- Job: carries one phase, 909 A at 400 V, from a busbar up to the main breaker's lower terminal.
- Datum: on the busbar's front face, midway between its two M10 bolts, which are 24 mm apart side by side. The busbar is 60 mm high.
- Breaker terminal: a flat pad facing forward, 52.1 mm in front of the datum, with an M12 screw 264.5 mm above it. The pad lies in a recess 51.8 mm wide, which ends 19 mm above the screw.
- Two busbars of the other phases lie 80 and 160 mm higher, with the same height and front plane. The next phase's terminal is 70 mm to the side.
- Keep 10 mm of air to other phases.
- Fault: 42 kA peak.
- In a ventilated outdoor cabinet. One a substation: 300 a year.

The bar must step forward before it reaches the next busbar, then rise to the terminal. I bend it from 50 × 10 mm copper bar, cut to length, drilled and tinned so that the joints stay sound.

The width just enters the 51.8 mm recess and leaves 20 mm to a like bar at 70 mm spacing. The section of 500 mm² carries 909 A at 1.8 A/mm².

Two 45° bends make the 52.1 mm step. The first starts low, 19 mm above the bolts, and its unrounded corner lies at 28 mm, so the bar passes the next busbar's lower edge at about 15 mm. Below it, some 44 mm of flat bar lie on the busbar. The inside radius is 12 mm, more than the thickness, so the copper doesn't crack.

Two 11 mm holes take the M10 bolts, and a 13.5 mm hole the M12 screw. In a fault the next phase pushes with about 5 kN/m, 1.3 kN in all, against the bar's stiff 50 mm side.

CAD program (build123d, mm):

```python
"""Main dropper C."""

from collections import namedtuple
from build123d import *

SHEET = 2
BAR_R = 12
Breaker = namedtuple("Breaker", "w h d pitch holes screw pad fixings")
MAIN = Breaker(210, 327, 147, 70, 200, 12, 8, 4)
MAIN_Z = 1010
BREAKER_FRONT = 183
RACK_Y = 380
BUS_T = 10
BUS_Z = (760, 680, 600)
INSULATOR_H = 40
BUS_Y = RACK_Y - INSULATOR_H - BUS_T
DROPPER_W = 50
PAIR = (-12, 12)
CUT = Mode.SUBTRACT
MIDDLE = ((0, 0),)


def about(size, middle=0):
    return middle - size / 2, middle + size / 2


def outline(*corners):
    """A polygon; a third number rounds its corner."""
    with BuildSketch() as sketch:
        Polygon(*[c[:2] for c in corners], align=None)
        for u, v, radius in [c for c in corners if len(c) == 3]:
            fillet(sketch.vertices().sort_by_distance((u, v, 0))[0], radius)
    return sketch.sketch


def circles(d, at=MIDDLE):
    with BuildSketch() as sketch:
        with Locations(*at):
            Circle(d / 2)
    return sketch.sketch


def folded(line, t=SHEET, r=None):
    """The section of a bent sheet or bar; the metal lies to the left of the line. The inside radius is r, or a corner's third number."""
    points = [Vector(p[:2]) for p in line]
    ways = [(b - a).normalized() for a, b in zip(points, points[1:])]
    near, far = [], []
    for corner, point, before, after in zip(line, points, ways[:1] + ways, ways + ways[-1:]):
        across = point + Vector(0, 0, 1).cross(before + after) * (t / (1 + before.dot(after)))
        turn, inside = before.cross(after).Z, corner[2] if len(corner) == 3 else r or t
        radii = [(), ()] if abs(turn) < 1e-9 else [(inside + t,), (inside,)] if turn > 0 else [(inside,), (inside + t,)]
        near.append((point.X, point.Y, *radii[0]))
        far.append((across.X, across.Y, *radii[1]))
    return outline(*near, *far[::-1])


def prism(sketch, start, end, along="Z", mode=Mode.ADD):
    """Extrudes a sketch between two places on an axis."""
    plane, sign = {"X": (Plane.YZ, 1), "Y": (Plane.XZ, -1), "Z": (Plane.XY, 1)}[along]
    extrude(plane.offset(sign * min(start, end)) * sketch, amount=abs(end - start), dir=plane.z_dir * sign, mode=mode)


def drill(d, start, end, at=MIDDLE, along="Z"):
    prism(circles(d, at), start, end, along, CUT)


def terminal(breaker):
    """How far a terminal screw lies from the breaker's middle."""
    return 0.445 * breaker.h


def pad_top(breaker):
    return 0.3 * breaker.d + breaker.pad


def pad_y(breaker):
    return BREAKER_FRONT + breaker.d - pad_top(breaker)


phase = 2

step, top = BUS_Y - pad_y(MAIN), MAIN_Z - terminal(MAIN) - BUS_Z[phase]
with BuildPart() as bar:
    prism(folded([(0, -25), (0, 28), (-step, 28 + step), (-step, top + 16)], BUS_T, BAR_R), *about(DROPPER_W), "X")
    drill(11, -BUS_T, 0, [(x, 0) for x in PAIR], "Y")
    drill(13.5, -step - BUS_T, -step, [(0, top)], "Y")

result = bar.part
```
